Midway down each pole of a three-pole 400 A switch, current must pass from a hinged blade into a fuse, through a contact screwed to one insulator. From the centre of the insulator's top face, the blade, 4.76 x 25.4 mm, turns 45° on a 6 mm bolt 20.5 mm up and 41 mm out, where 25 mm spring washers press from both sides with 350 N; the fuse's end contact, 6 x 35 mm, is pushed in from the front and gripped 20.5 mm down, helped by a ring spring of 2.5 mm wire that presses with 57 N 47 mm out and has its back 23 mm out and 28 mm down. The insulator has four 4.2 mm sockets, 1.6 mm deep, on 16 x 13 mm (across x up) and two M5 screws 16 mm apart upright, threaded into a 20 x 62 mm steel plate; 9,000 a year are needed, indoors, without brazing.

Hinge and fuse contact could be two pieces, but that adds a bolted joint in the current path. Here both are folded from one 2.28 mm copper strip in a multi-stage press tool and tinned.

The upper pair of leaves forms the hinge. They are straight and 4.76 mm apart, so they lie flat on the blade, and 28 mm wide, so the 25 mm washers bear fully on them. The lower pair stands 5.8 mm apart, slightly less than the fuse contact, and flares at the mouth. It bears on a 12 mm high land around the ring's cone seats, and a notch in each lower edge passes the ring's back.

The floor between the pairs is 30 mm wide and carries 400/(30 x 2.28) = 5.8 A/mm², about 7 beside a screw hole, and about 8 where the section also crosses two pegs, which stay joined to the floor over only 0.98 mm of its thickness. This is the hot spot, so a heat run must prove it. Four half-sheared pegs key the post into the insulator.

CAD program (FreeCAD, mm):

```python
"""Middle post. The origin is the centre of the insulator's top face; x runs across, y up and z out."""

import math

import FreeCAD as App
import Part
from FreeCAD import Vector

PLAY = 0.2
M5_HOLE = 5.5
FIELD = 16
MID_ROW = 203
INS_H = 44
PAD_T = 1
POST_SCREWS = 16  # two M5 from inside the insulator
PEG_D, PEG_H, PEG_GRID = 4, 1.3, (16, 13)  # half-sheared pegs key each contact into its insulator
BLADE_T = 4.76
LEAF_T, LEAF_R = 2.28, 2.8
FUSE_GAP = 5.8  # for the blades, 6 x 35, of a PN2-400 fuse; the rings close an empty jaw to about 4
LAND, RELIEF = 41, 0.8  # the leaves bear only from here to the mouth, about the rings' seats, and stand off below
SHOULDER, THROAT, MOUTH, LEAF_TIP, CHEEK_TIP, FLARE = 11, 18, 53, 59, 56, 1.6
POST_W, POST_L, POST_Y, POST_NECK, POST_TIP_R = 47, 28, 20.5, 30, 3
SEAT_H = 47
SEAT_D = 4.2
SEAT_HOLE = 1.9
WINDOW_H = 23.5
WINDOW_W = 5
WINDOW_R = 1.2
NOTCH_L = 9
HINGE = Vector(102, MID_ROW + POST_Y, 0)
PIN_D = 6


def leaf_line(width, gap, flared=True):
    x, nip = (width - LEAF_T) / 2, (gap + LEAF_T) / 2
    jaw = [(nip + RELIEF, THROAT), (nip, LAND), (nip, MOUTH), (nip + FLARE, LEAF_TIP)]
    return [(x, LEAF_T / 2), (x, SHOULDER), *(jaw if flared else [(nip, THROAT), (nip, CHEEK_TIP)])]


def seat_d(gap):
    """A wider jaw has deeper seats, so that all take the same ring."""
    return SEAT_D + gap - BLADE_T


def both_sides(half):
    return [(-x, y) for x, y in reversed(half)] + half


def square_to(a, b):
    """Unit vector in the XZ plane, square to the line from a to b."""
    u = (b - a).normalize()
    return Vector(-u.z, 0, u.x)


def folded(line, t, r):
    """Section of a strip of thickness t, bent with inside radius r."""
    points = [Vector(x, 0, z) for x, z in line]
    mid_r = r + t / 2
    sides, starts, ends = [], [], []
    for d in (-t / 2, t / 2):
        side = []
        last = points[0] + square_to(points[0], points[1]) * d
        starts.append(last)
        for a, b, c in zip(points, points[1:], points[2:]):
            u, v = (b - a).normalize(), (c - b).normalize()
            inward = (v - u).normalize()
            centre = b + inward * (mid_r / math.cos(u.getAngle(v) / 2))
            out = -1 if square_to(a, b).dot(inward) > 0 else 1
            bend_r = mid_r + out * d
            p1 = centre + square_to(a, b) * (out * bend_r)
            p2 = centre - inward * bend_r
            p3 = centre + square_to(b, c) * (out * bend_r)
            side.append(Part.LineSegment(last, p1).toShape())
            side.append(Part.Arc(p1, p2, p3).toShape())
            last = p3
        end = points[-1] + square_to(points[-2], points[-1]) * d
        side.append(Part.LineSegment(last, end).toShape())
        ends.append(end)
        sides.append(side)
    start_cap = Part.LineSegment(*starts).toShape()
    end_cap = Part.LineSegment(*ends).toShape()
    return Part.Face(Part.Wire([*sides[0], end_cap, *reversed(sides[1]), start_cap]))


def ring_seats(gap, *ys):
    """Places on the outer faces of both leaves, each with its direction into the leaf."""
    return [(Vector(s * (gap / 2 + LEAF_T), y, SEAT_H), Vector(-s, 0, 0)) for s in (-1, 1) for y in ys]


def footed(contact):
    """A contact with the screw holes and pegs of its floor."""
    holes = [Part.makeCylinder(M5_HOLE / 2, LEAF_T, Vector(0, y, 0)) for y in (-POST_SCREWS / 2, POST_SCREWS / 2)]
    pegs = []
    for x in (-PEG_GRID[0] / 2, PEG_GRID[0] / 2):
        for y in (-PEG_GRID[1] / 2, PEG_GRID[1] / 2):
            pegs.append(Part.makeCylinder(PEG_D / 2, PEG_H, Vector(x, y, -PEG_H)))
            holes.append(Part.makeCylinder(PEG_D / 2, PEG_H, Vector(x, y, LEAF_T - PEG_H)))
    return contact.multiFuse(pegs).cut(holes).removeSplitter()


strips = []
for y, line in ((POST_Y, leaf_line(POST_W, BLADE_T, False)), (-POST_Y, leaf_line(POST_W, FUSE_GAP))):  # hinge cheeks, fuse jaw
    section = folded(both_sides(line), LEAF_T, LEAF_R)
    section.translate(Vector(0, y - POST_L / 2, 0))
    strips.append(section.extrude(Vector(0, POST_L, 0)))
neck = Part.makeBox(POST_NECK, 2 * POST_Y, LEAF_T, Vector(-POST_NECK / 2, -POST_Y, 0))
post = neck.multiFuse(strips).removeSplitter()
tips = [e for e in post.Edges if e.CenterOfMass.z > MOUTH + 1 and abs(e.Length - LEAF_T) < 0.01]
post = post.makeFillet(POST_TIP_R, tips)

pin_hole = Part.makeCylinder(
    (PIN_D + PLAY) / 2, POST_W, Vector(-POST_W / 2, POST_Y, HINGE.x - FIELD - PAD_T - INS_H), Vector(1, 0, 0)
)
notch = Part.makeBox(
    POST_W, 2 * NOTCH_L, WINDOW_W, Vector(-POST_W / 2, -POST_Y - POST_L / 2 - NOTCH_L, WINDOW_H - WINDOW_W / 2)
)
notch = notch.makeFillet(WINDOW_R, [e for e in notch.Edges if abs(e.Length - POST_W) < 0.01])
post = post.cut([pin_hole, notch])

for place, inward in ring_seats(FUSE_GAP, -POST_Y):
    sink_r = seat_d(FUSE_GAP) / 2
    post = post.cut(Part.makeCone(sink_r, 0, sink_r, place, inward))  # 90 degrees
    post = post.cut(Part.makeCylinder(SEAT_HOLE / 2, LEAF_T, place, inward))

result = footed(post)
Part.show(result)
```
